I need the small rear foot for our 585 g camera drone. Two of them hold the tail up on the ground while two legs carry the front. The tail's flat underside sits 7 mm above the floor. At each foot it has a blind round hole, 4 mm deep, 3.1 mm across at the mouth and 3.0 mm at the bottom. The foot fixes there and must not drop out in flight or in the parcel.

Standing, each foot carries about 1.7 N; allow five times that for a hard landing. It should grip smooth floors and not mark them. Use is outdoors in dry weather, 0 to 40 °C. We'll need 200,000 a year.

The foot must fill 7 mm of height, grip, and stay in a plain hole, so rubber does all three jobs in one piece. I choose EPDM, which stands sunlight and ozone, compression moulded with the parting at the shoulder.

The body is 6 mm across at the shoulder and 5.4 mm at the floor, with a 1 mm round at the bottom edge so that it slides over a crack instead of catching. A hard landing of about 9 N on the shoulder's 21 mm² ring outside the hole is under 0.5 MPa.

The stud is 3.4 mm at its root and 3.3 mm near its end, about 0.3 mm over the hole, so it grips by squeeze; glue secures it. Its end is bevelled to start easily. At 3.6 mm long it would stop 0.4 mm short of the hole's floor, but rubber squeezed thinner grows longer: such a stud holds 30 mm³ and the hole only 29 mm³, so it would fill the hole before the shoulder seats and leave no room for glue or air. The stud is therefore 3 mm long, bevel included, and has a groove 0.8 mm wide and 0.5 mm deep down its side to let the air out. It holds about 24 mm³, which leaves 5 mm³ for the glue and lets the shoulder seat.

CAD program (build123d, mm):

```python
"""Foot."""

import math
from build123d import *

BELLY_Z = 7
FOOT_D = 6
FOOT_STUD = (3, 4)  # the hole's diameter and depth; the stud is thicker and 1 shorter
STUD_GROOVE = (0.8, 0.5)  # width, depth; it lets the air out of the hole


def slope(degrees):
    return math.tan(math.radians(degrees))


def corners(points):
    """Each corner of an outline: its place, the ways in and out, and its radius."""
    at = [Vector(*p[:2]) for p in points]
    return [(p, (p - at[k - 1]).normalized(), (at[(k + 1) % len(at)] - p).normalized(), (*points[k], 0)[2]) for k, p in enumerate(at)]


def outline(points, z=0):
    """A closed wire through (x, y) or (x, y, corner radius)."""
    ends = []
    for p, a, b, r in corners(points):
        back = r * slope(a.get_angle(b) / 2)
        ends.append((p - a * back + (0, 0, z), a, p + b * back + (0, 0, z)))
    edges = []
    for (start, way, end), after in zip(ends, ends[1:] + ends[:1]):
        edges += [Edge.make_tangent_arc(start, way, end)] if start != end else []
        edges.append(Edge.make_line(end, after[0]))
    return Wire(edges)


def turned(points):
    """A half section (r, z), turned about z."""
    return Solid.revolve(Face(Plane.XZ * outline(points)), 360, Axis.Z)


d, deep = FOOT_STUD
with BuildPart() as foot:
    add(turned([(0, 0), (FOOT_D / 2 - 0.3, 0, 1), (FOOT_D / 2, BELLY_Z), (d / 2 + 0.2, BELLY_Z), (d / 2 + 0.15, BELLY_Z + deep - 1.6), (d / 2 - 0.4, BELLY_Z + deep - 1), (0, BELLY_Z + deep - 1)]))
    with Locations((d / 2 + 0.2 - STUD_GROOVE[1], 0, BELLY_Z)):
        Box(1, STUD_GROOVE[0], deep, align=(Align.MIN, Align.CENTER, Align.MIN), mode=Mode.SUBTRACT)

result = foot.part
```
